This is the left side of a printer's head, next to the heater, in a place where ordinary ABS bricks would get too hot. It fills a space three studs long and one wide (24 x 8 mm) and 60.8 mm high; a plate above takes three 4.8 mm studs at 8 mm spacing, and a brick hangs below with its two studs under the rear two places. The heater's casing, with a 180 °C body inside, stands 1.0 mm from the right face of that space, whose rear end is open to the air. It carries nothing but that small brick, and one is needed.

Heat decides this piece. A solid wall would face the casing across 1.1 mm of air. Hollowing the side toward the casing by 6.2 mm makes the gap 7.3 mm and leaves a skin of 1.6 mm. I estimate that the wall stays below 80 °C in still air, to be measured; PA12 bears that.

A border 3.2 mm thick remains at the front, top and bottom, to stiffen the skin and carry studs and sockets. Its edge still comes within 1.1 mm of the casing, so the temperature is to be measured there too. The rear end is left open so that warm air can get out.

Outside it keeps the size of a stack of bricks, 23.8 x 7.8 mm. There are three studs on top and two sockets below. Studs are 0.3 mm under size and sockets 0.3 mm over, and both are glued.

A single piece with one deep hollow is simplest sintered, lying on its skin with the hollow up.

The part in CadQuery (millimetres):

```python
"""Head wall. Three studs along x. It stands too near the hot end for bricks, so it is nylon, and hollow toward the casing on its -y side."""

import cadquery as cq

PITCH = 8.0  # stud to stud
PLATE = 3.2  # one level; a brick is three
PLAY = 0.1  # on each side of an element
STUD_D, STUD_H = 4.8, 1.7
SOCKET_H = 1.9
PRINT_PLAY = 0.3  # across a printed socket, stud or bore: more than the print strays, and filled by glue
UNIT = PITCH - 2 * PLAY  # width of the wall


def level(n):
    return n * PLATE


SIDE_LEVELS, SIDE_SKIN = (51, 70), 1.6


def printed_studs(z, *points):
    return cq.Workplane("XY", origin=(0, 0, z)).pushPoints(points).circle((STUD_D - PRINT_PLAY) / 2).extrude(STUD_H)


def printed_sockets(*points):
    return cq.Workplane("XY").pushPoints(points).circle((STUD_D + PRINT_PLAY) / 2).extrude(SOCKET_H)


def centred(count, step):
    return [(k + 0.5 - count / 2) * step for k in range(count)]


half, height = 1.5 * PITCH - PLAY, level(SIDE_LEVELS[1] - SIDE_LEVELS[0])

# the air gap, open at the +x end, which is the rear
gap = cq.Workplane("XY", origin=(PLATE - half, -UNIT / 2, PLATE)).box(
    2 * half - PLATE, UNIT - SIDE_SKIN, height - 2 * PLATE, centered=False
)

wall = (
    cq.Workplane("XY")
    .box(2 * half, UNIT, height, centered=(True, True, False))
    .cut(gap)
    .cut(printed_sockets(*[(x, 0) for x in centred(3, PITCH)[1:]]))
    .union(printed_studs(height, *[(x, 0) for x in centred(3, PITCH)]))
)

result = wall
```
